A loose ring bolts a vacuum pump under its chamber, facing any way.

Depths are from the pump's sealing face.
- Chamber flange: ISO-F160, 225 mm across, eight M10 bolts on a 200 mm circle.
- The pump's collar is 180 mm across. The ring must pass over it from above.
- A sprung wire, 5 mm thick, then goes into the collar's rim. Its centre is at 5 mm depth, and it reaches a diameter of 185 mm. The ring pulls on this wire and must keep it from springing out.
- Unbolted, the ring rests centred on the pump's 45° cone, which is 183 mm across at 43.7 mm depth. A water pipe lies below 44 mm.
- Raised, the ring must not touch the chamber flange, 3.9 mm above the sealing face.
- Load: an 18 kg pump and 5 kN on the seal.
- Dry indoor air, outside the vacuum.
- 300 a year.

The ring only pulls, and stays outside the vacuum, so painted mild steel is enough. It is cut from plate, turned on both sides and drilled with eight 11 mm holes.

Its 181 mm bore passes the collar with 0.5 mm a side. A recess in the top, 185.5 mm across and 6 mm deep, takes the wire. The recess wall stands 0.25 mm outside the wire, so the wire cannot leave its groove under load. The ring's top then stays about 1.4 mm below the sealing face, and never meets the chamber flange.

The bolts pull 9.5 mm outside the edge that bears on the wire, which tries to roll the ring. At 16 mm thick, even the 7 mm strip outside the holes would see only 5,180 × 9.5/(2π) ÷ (7 × 16²/6) = 26 MPa, with the pump's weight in the load.

A 1 mm chamfer at 45° under the bore lies flat on the cone and centres the resting ring.

The part in FreeCAD (millimetres):

```python
"""Bolting ring. z = 0 is its underside, 43.7 below the pump's sealing face when the ring rests; z points up."""

import math

import FreeCAD as App
import Part
from FreeCAD import Vector

RING_R, RING_T, RING_BORE_R, RING_SEAT_R, RING_SEAT, RING_CHAMFER = 112.5, 16, 90.5, 92.75, 6, 1
BOLT_R, BOLT_D, BOLTS = 100, 11, 8  # the neck has room for nuts only: a tapped port takes M10 studs, a plain one bolts from above
BOLT_ANGLES = [math.radians(180 / BOLTS + i * 360 / BOLTS) for i in range(BOLTS)]
BOLT_HOLES = [Vector(BOLT_R * math.cos(a), BOLT_R * math.sin(a), 0) for a in BOLT_ANGLES]

part = Part.makeCylinder(RING_R, RING_T).cut(Part.makeCylinder(RING_BORE_R, RING_T))
part = part.makeChamfer(RING_CHAMFER, [e for e in part.Edges if isinstance(e.Curve, Part.Circle)])

seat = Part.makeCylinder(RING_SEAT_R, RING_SEAT, Vector(0, 0, RING_T - RING_SEAT))
bolts = [Part.makeCylinder(BOLT_D / 2, RING_T, p) for p in BOLT_HOLES]
part = part.cut([seat] + bolts)

result = part
Part.show(result)
```
